Two hardened steel gears, 38.94 mm across at 33 mm centres, need a floating plate at each end that outlet oil presses against them. It lies in a chamber of two 39 mm bores, with 4.9 mm between gear face and end wall, 0.1 of it play; the wall's corner is R3, but R0.5 where the seal's legs end on the inlet side. Journals of 17.97 mm pass through. Behind the plate goes a rubber seal shaped like a 3, 2.4 mm wide and 2.6 high, which runs 11 mm from each shaft's axis and out to the inlet-side wall. A nylon strip 1.2 mm square, in a step along the seal's inner edge, keeps the rubber out of the gap behind the plate. Inside the seal, bush leakage arrives 12 mm toward the inlet and 7 mm either side of the midpoint, and must reach the inlet. Oil in the teeth pushes back over an estimated 970 to 1,090 mm², at 160 bar with 250 bar peaks. Oil trapped in the mesh must escape. 40,000 a year.

I make the plate of phosphor bronze, which runs well on hardened steel: blanked from strip, milled, then lapped on both faces to 4.8 mm. Its figure-eight outline, 38.94 mm across each round, slides in the chamber and can't turn. The 19 mm bores clear the journals by 0.5 mm, so the bushes alone carry the shafts.

The groove in the back is 3.4 mm wide, which leaves the rubber 1 mm to bulge, and 2 mm deep. From its inner wall outward, outlet oil presses on an estimated 1,190 mm², a little more than the teeth push back. A 3 mm groove inside the seal drains the bush leakage to the inlet.

On the thrust face, two recesses 1.2 mm deep vent the trapped oil to outlet and inlet; the 7.6 mm land between them keeps the ports apart. A shallow step round the rim leads outlet oil toward the inlet side and so fixes the pressure in the teeth. A 45° bevel on the back edge clears the R3 corner.

CAD program (FreeCAD, mm):

```python
"""Pressure plate. Its back lies on z = 0, the thrust face below."""

import math
import FreeCAD as App
import Part
from FreeCAD import Vector

CENTRES = 33
AXIS_Y = CENTRES / 2
AXES = [Vector(0, AXIS_Y, 0), Vector(0, -AXIS_Y, 0)]
FLOOR_R = 3  # the chamber's corner peaks at 90 MPa under 160 bar
LEG_PATH_TO = 10
GALLERY_X = 12
GALLERY_Y = 7
PLATE_T, PLATE_D, PLATE_BORE, PLATE_WAIST_R, PLATE_BREAK = 4.8, 38.94, 19, 4, 0.4
RELIEF_LAND, RELIEF_W, RELIEF_R, RELIEF_DEPTH = 7.6, 8.5, 2, 1.2  # vents the oil that the mesh traps
BLEED_R, BLEED_W, BLEED_DEPTH, BLEED_FROM, BLEED_TO = 20, 3, 0.8, 50, 215  # leads outlet oil round the rim to two teeth from the inlet
BEVEL, BEVEL_FROM = 3.3, LEG_PATH_TO - 1  # the back edge clears the chamber's corner
LOW_R, BRIDGE_X, LEG_Y, LOW_BLEND = 11, 1, 15.5, 4.5  # the drained zone inside the seal
RETURN_W = 3  # a groove from the galleries to the inlet
GROOVE_W, GROOVE_DEPTH = 3.4, 2

ORIGIN, X, Y, Z = Vector(0, 0, 0), Vector(1, 0, 0), Vector(0, 1, 0), Vector(0, 0, 1)


def level(shape, z):
    """The edges whose centres lie at height z, upright ones too."""
    return [e for e in shape.Edges if abs(e.CenterOfMass.z - z) < 1e-3]


def arc(a, b, c):
    return Part.Arc(a, b, c).toShape()


def direction(angle):
    return Vector(math.cos(math.radians(angle)), math.sin(math.radians(angle)), 0)


def figure_eight(d, waist=PLATE_WAIST_R):
    r = d / 2
    waist_x = math.sqrt((r + waist) ** 2 - AXIS_Y ** 2)
    x = waist_x * r / (r + waist)
    y = AXIS_Y * waist / (r + waist)
    return Part.Face(Part.Wire([
        arc(Vector(x, y, 0), Vector(0, AXIS_Y + r, 0), Vector(-x, y, 0)),
        arc(Vector(-x, y, 0), Vector(waist - waist_x, 0, 0), Vector(-x, -y, 0)),
        arc(Vector(-x, -y, 0), Vector(0, -AXIS_Y - r, 0), Vector(x, -y, 0)),
        arc(Vector(x, -y, 0), Vector(waist_x - waist, 0, 0), Vector(x, y, 0)),
    ]))


def rim_slot(r, start, end, width, z):
    """A curved slot about the first shaft; angles run from the inlet side, away from the mesh."""
    centre = AXES[0] + Z * z
    inner, outer, middle = r - width / 2, r + width / 2, (start + end) / 2
    a, b = centre + direction(start) * inner, centre + direction(end) * inner
    c, d = centre + direction(end) * outer, centre + direction(start) * outer
    end_tip = centre + direction(end) * r + direction(end + 90) * (width / 2)
    start_tip = centre + direction(start) * r + direction(start - 90) * (width / 2)
    return Part.Face(Part.Wire([
        arc(a, centre + direction(middle) * inner, b),
        arc(b, end_tip, c),
        arc(c, centre + direction(middle) * outer, d),
        arc(d, start_tip, a),
    ]))


def low_zone(grown):
    """The zone behind a plate that drains to the inlet, grown outward."""
    axis = AXES[0]
    r, blend = LOW_R + grown, LOW_BLEND - grown
    left, right, top = BRIDGE_X - grown, BRIDGE_X + PLATE_D + grown, LEG_Y + grown
    reach = LOW_R + LOW_BLEND

    # centres of the blends between the circle and the bridge, and the circle and the leg
    bridge_x = BRIDGE_X - LOW_BLEND
    bridge = Vector(bridge_x, AXIS_Y - math.sqrt(reach ** 2 - bridge_x ** 2), 0)
    leg_y = LEG_Y + LOW_BLEND
    leg = Vector(math.sqrt(reach ** 2 - (leg_y - AXIS_Y) ** 2), leg_y, 0)

    to_bridge, to_leg = (bridge - axis) * (1 / reach), (leg - axis) * (1 / reach)
    bridge_mid, leg_mid = X - to_bridge, -Y - to_leg
    bridge_mid.normalize()
    leg_mid.normalize()

    a, b = Vector(left, bridge.y, 0), axis + to_bridge * r
    c, d = axis + to_leg * r, Vector(leg.x, top, 0)
    half = [
        Part.makeLine(Vector(left, 0, 0), a),
        arc(a, bridge + bridge_mid * blend, b),
        arc(b, axis + direction(135) * r, c),
        arc(c, leg + leg_mid * blend, d),
        Part.makeLine(d, Vector(right, top, 0)),
        Part.makeLine(Vector(right, top, 0), Vector(right, 0, 0)),
    ]
    return Part.Face(Part.Wire(half + [e.mirror(ORIGIN, Y) for e in reversed(half)]))


def three(inner, outer):
    """A band shaped like a 3 round the drained zone; its legs run out past the plate's rim."""
    return low_zone(outer).cut(low_zone(inner))


def return_slot():
    w = RETURN_W / 2
    a, b = Vector(GALLERY_X + w, -GALLERY_Y, 0), Vector(GALLERY_X + w, GALLERY_Y, 0)
    c, d = Vector(GALLERY_X - w, GALLERY_Y, 0), Vector(GALLERY_X - w, -GALLERY_Y, 0)
    return Part.Face(Part.Wire([
        Part.makeLine(a, b),
        arc(b, Vector(GALLERY_X, GALLERY_Y + w, 0), c),
        Part.makeLine(c, d),
        arc(d, Vector(GALLERY_X, -GALLERY_Y - w, 0), a),
    ]))


plate = figure_eight(PLATE_D).extrude(Z * -PLATE_T)
plate = plate.makeChamfer(PLATE_BREAK, level(plate, 0))

# the bevel narrows at 45 degrees from the back down to FLOOR_R
bevel = rim_slot(BLEED_R, BEVEL_FROM, BLEED_TO, 2 * BEVEL, -FLOOR_R).extrude(Z * (FLOOR_R + 1))
bevel = bevel.makeChamfer(FLOOR_R, level(bevel, -FLOOR_R))
plate = plate.cut(bevel).cut(bevel.mirror(ORIGIN, Y))

for axis in AXES:
    base = axis - Z * PLATE_T
    plate = plate.cut(Part.makeCylinder(PLATE_BORE / 2, PLATE_T + 2, base - Z))
    plate = plate.cut(Part.makeCone(PLATE_BORE / 2 + PLATE_BREAK, PLATE_BORE / 2, PLATE_BREAK, base))

for groove in (three(0, GROOVE_W), return_slot()):
    plate = plate.cut(groove.extrude(Z * -GROOVE_DEPTH))

bleed = rim_slot(BLEED_R, BLEED_FROM, BLEED_TO, BLEED_W, -PLATE_T).extrude(Z * BLEED_DEPTH)
plate = plate.cut(bleed).cut(bleed.mirror(ORIGIN, Y))

relief = Part.makeBox(PLATE_D / 2, RELIEF_W, RELIEF_DEPTH, Vector(RELIEF_LAND / 2, -RELIEF_W / 2, -PLATE_T))
relief = relief.makeFillet(RELIEF_R, level(relief, -PLATE_T + RELIEF_DEPTH / 2))
plate = plate.cut(relief).cut(relief.mirror(ORIGIN, X))

result = plate.removeSplitter()
Part.show(result)
```
